A rover's plastic wheel is held to its metal drive hub by four M3 screws on a 14 mm circle. Plastic creeps under a tight screw, so each screw needs a sleeve that takes the clamping force and passes the drive to the wheel.
- Hole in the wheel: 5.00 mm, reamed, 7 mm deep from the hub's face to the wheel's floor.
- Above that floor the recess is 6.9 mm across.
- Screw: M3 cap screw, head 5.5 mm across.
- The sleeve must stay in the wheel when the wheel is taken off, and keep the wheel from sliding outward along the screws.
- Torque in a stall: 2.9 N m on the four together.
- Dry sand; wheels come off often.
- Required: 32 a year.

The clamping force must run from screw head to hub through metal, so the sleeve is exactly as long as the hole is deep, 7 mm, with a flange on top. I turn it from free-cutting brass, which needs no coating and is quick to drill and part off at this size.

The body is 5.04 mm across. That is a 0.04 mm press in the reamed hole, so it stays in the wheel. A 0.3 mm chamfer leads it in.

A stall puts 2.9 / (4 x 0.007) = 104 N on each sleeve. Spread over 5 x 7 mm of plastic, that is 3 MPa.

The flange is 6.5 mm across and 1 mm thick. It fits the 6.9 mm recess, carries the whole screw head and overlaps the wheel's floor by about 0.7 mm all round, so the wheel can't slide off. The 3.2 mm bore clears the screw.

The model, in CadQuery:

```python
"""Wheel bush. Pressed into the nave. Its screw clamps it to the hub, metal to metal; its side drives the wheel and its flange keeps it on."""

import cadquery as cq

NAVE_FLOOR = 7
BUSH_HOLE, BUSH_PRESS, BUSH_BORE, BUSH_FLANGE = 5, 0.04, 3.2, (6.5, 1)
HUB_EDGE = 0.3

result = (
    cq.Workplane("XY")
    .circle((BUSH_HOLE + BUSH_PRESS) / 2)
    .extrude(NAVE_FLOOR)
    .faces("<Z")
    .chamfer(HUB_EDGE)
    .faces(">Z")
    .workplane()
    .circle(BUSH_FLANGE[0] / 2)
    .extrude(BUSH_FLANGE[1])
    .faces(">Z")
    .workplane()
    .hole(BUSH_BORE)
)
```
